This part joins a drone's rotor motor to the end of its arm. Datum: the arm's axis, and the rotor's axis, which crosses it at right angles.

The arm is a 35 mm laminate tube with a 1 mm wall. It ends 32 mm short of the rotor's axis and has a 4.5 mm cross hole in the wall toward the motor only, parallel to the rotor's axis, 57 mm short of it. The motor's face lies 28 mm from the arm's axis, with four M4 threads on a 36 mm circle. A 9.5 mm screw head at its centre stands 0.8 mm proud.

A speed controller, 40 × 34 × 9 mm, belongs here with its ribbed face in the air that the rotor moves. One 40 × 9 mm side has two M3 threads, 28 mm apart. Its supply and signal leads, 6 and 2 mm thick, come out of the arm's tube to a socket at its inner end, which stands 5 mm over the face opposite the ribs. The motor's leads plug into the ribbed face.

Thrust reaches 70 N and torque 2.8 N m. Half the mounts fly upside down, so thrust may pull or press on the motor's face. The motor must be square to the arm and removable. Eight per aircraft, 480 a year.

Thrust bends the joint by 70 N × 68 mm = 4.8 N m at the socket's mouth, and a laminate tube dislikes point loads. So the mount grips 36 mm of tube in a split bore of 35.1 mm, which two M3 screws draw shut across a 1.5 mm slit. An M4 screw enters the tube's cross hole and sets the motor's angle.

I mill it from 6061-T6 flat bar and anodise it. Beyond the tube it is a hollow box with 2 mm sides and a 4 mm motor plate. A 20 mm hole in the plate clears the motor's centre screw. The underside slopes up at about 36° to the outer end and is open, so the controller closes it with its ribs outward. Two screws through one side hold it.

Round windows in the sides save weight. One shape serves both ways up.

The part in build123d (millimetres):

```python
"""Motor mount. x runs outward along the arm's axis, with the rotor's axis at x = 440; z points to the motor."""

import math
from build123d import *

ARM_REACH = 440  # from the origin to the rotor's axis
LEAD = 0.5  # lead-in chamfer of bores and spigots
PITCH = {2: 0.4, 2.5: 0.45, 3: 0.5, 4: 0.7, 5: 0.8, 6: 1, 8: 1.25, 10: 1}
CLEAR = {2: 2.4, 3: 3.4, 4: 4.5, 5: 5.5, 6: 6.6}
ARM_D = 35
ARM_TO = 408
SLIT = 1.5
MOUNT_FROM, MOUNT_HALF, MOUNT_TOP, MOUNT_PLATE, MOUNT_WALL = 372, 20, 28, 4, 2
MOUNT_SCREWS, MOUNT_SCREW_Z, MOUNT_LUG, MOUNT_PIN, MOUNT_BACK = (377, 403), -23.5, (12, -28), 383, 22
MOUNT_SIDE = [(MOUNT_FROM, -28), (382, -28, 2), (383, -20.5, 4), (397, -20.5, 4), (398, -28, 2), (ARM_TO, -28, 2), (410, -15, 8), (460, 21), (460, MOUNT_TOP), (398, MOUNT_TOP), (392, MOUNT_BACK, 6), (MOUNT_FROM, MOUNT_BACK)]
ROOT_R = 6.2  # where lugs and sockets meet a round body
MOUNT_WINDOWS = [(416, 15, 10), (429, 18, 7)]  # x, z, diameter
ESC_SIZE, ESC_FROM, ESC_SCREWS = (40, 34, 9), 11, (6, 34)  # the speed controller closes the mount's slope: its start along it, and its screws
MOTOR_CIRCLE = 36
PX = (1, 0, 0)
PY = (0, 1, 0)
PZ = (0, 0, 1)
NY = (0, -1, 0)
NZ = (0, 0, -1)
ADD, CUT, KEEP = Mode.ADD, Mode.SUBTRACT, Mode.INTERSECT
ON_END = (Align.CENTER, Align.CENTER, Align.MIN)


def circle_of(d, count, start=45):
    return [(d / 2 * math.cos(a), d / 2 * math.sin(a)) for k in range(count) for a in [math.radians(start + 360 * k / count)]]


def sketch_of(outline):
    with BuildSketch() as sketch:
        Polygon(*[p[:2] for p in outline], align=None)
        for p in outline:
            if len(p) > 2 and p[2]:
                fillet(sketch.vertices().sort_by_distance((p[0], p[1], 0))[0], p[2])
    return sketch.sketch


def pad(shape, start, end, plane=Plane.XY, mode=ADD):
    """Extrudes an outline or sketch between two heights over the plane."""
    sketch = sketch_of(shape) if isinstance(shape, list) else shape
    extrude(plane.offset(start) * sketch, end - start, dir=plane.z_dir, mode=mode)


def rounds(points, way, d, length, mode=ADD):
    with Locations(*[Plane(p, z_dir=way).location for p in points]):
        Cylinder(d / 2, length, align=ON_END, mode=mode)


def holes(points, way, d, depth):
    rounds(points, way, d, depth, CUT)


def tapped(points, way, d, depth, blind=True):
    """Tapped holes; the core hole of a blind one goes two pitches further."""
    holes(points, way, d, depth)
    if blind:
        holes(points, way, d - PITCH[d], depth + 2 * PITCH[d])


def seats(points, way, d, depth, lead=LEAD):
    """Bores with a lead-in."""
    holes(points, way, d, depth)
    with Locations(*[Plane(p, z_dir=way).location for p in points]):
        Cone(d / 2 + lead, d / 2, lead, align=ON_END, mode=CUT)


def block(x, y, z, mode=ADD):
    with Locations((x[0], y[0], z[0])):
        Box(x[1] - x[0], y[1] - y[0], z[1] - z[0], align=Align.MIN, mode=mode)


def at_z(points, z):
    return [(x, y, z) for x, y in points]


def shifted(points, x, y=0):
    return [(x + u, y + v) for u, v in points]


SLOPE_FOOT, SLOPE_TOP = (Vector(x, 0, z) for x, z, *_ in MOUNT_SIDE[6:8])
ESC_PLACE = Plane(SLOPE_FOOT, SLOPE_TOP - SLOPE_FOOT, (SLOPE_TOP - SLOPE_FOOT).cross(Vector(PY))).location * Pos(ESC_FROM, MOUNT_HALF - MOUNT_WALL, 0)  # x up the slope, z inward
ESC_TAPS = [(x, 0, ESC_SIZE[2] / 2) for x in ESC_SCREWS]
ESC_HOLES = [(ESC_PLACE * Pos(*p)).position for p in ESC_TAPS]

end, inner = MOUNT_SIDE[7][0], MOUNT_HALF - MOUNT_WALL
with BuildPart() as piece:
    with BuildSketch(Plane.YZ.offset(MOUNT_FROM)) as section:
        Circle(MOUNT_HALF)
        Rectangle(2 * MOUNT_HALF, MOUNT_TOP, align=(Align.CENTER, Align.MIN))
        Rectangle(MOUNT_LUG[0], -MOUNT_LUG[1], align=(Align.CENTER, Align.MAX))
        fillet([v for v in section.vertices() if MOUNT_LUG[1] < v.Y < -1], ROOT_R)
    extrude(amount=end - MOUNT_FROM)
    pad(MOUNT_SIDE, -MOUNT_HALF - 1, MOUNT_HALF + 1, Plane.XZ, KEEP)
    pad([(MOUNT_FROM - 1, -MOUNT_HALF), (end, -MOUNT_HALF, 6), (end, MOUNT_HALF, 6), (MOUNT_FROM - 1, MOUNT_HALF)], -40, 40, mode=KEEP)
    pad([(ARM_TO, -inner, 5.5), (end + 9, -inner), (end + 9, inner), (ARM_TO, inner, 5.5)], -40, MOUNT_TOP - MOUNT_PLATE, mode=CUT)
    seats([(MOUNT_FROM, 0, 0)], PX, ARM_D + 0.1, ARM_TO - MOUNT_FROM + 6)
    block((MOUNT_FROM, ARM_TO + 2), (-SLIT / 2, SLIT / 2), (-40, 0), CUT)
    holes([(x, 0, MOUNT_SCREW_Z) for x in MOUNT_SCREWS], NY, CLEAR[3], MOUNT_LUG[0] / 2)
    holes([(x, -MOUNT_LUG[0] / 2, MOUNT_SCREW_Z) for x in MOUNT_SCREWS], NY, 6, 5)
    tapped([(x, 0, MOUNT_SCREW_Z) for x in MOUNT_SCREWS], PY, 3, MOUNT_LUG[0], blind=False)
    tapped([(MOUNT_PIN, 0, 0)], PZ, 4, MOUNT_BACK, blind=False)
    for x, z, d in MOUNT_WINDOWS:
        holes([(x, -MOUNT_HALF, z)], PY, d, 2 * MOUNT_HALF)
    holes(ESC_HOLES, PY, CLEAR[3], MOUNT_WALL)
    holes(at_z(shifted(circle_of(MOTOR_CIRCLE, 4), ARM_REACH), MOUNT_TOP), NZ, CLEAR[4], MOUNT_PLATE)
    holes([(ARM_REACH, 0, MOUNT_TOP)], NZ, 20, MOUNT_PLATE)

result = piece.part
```
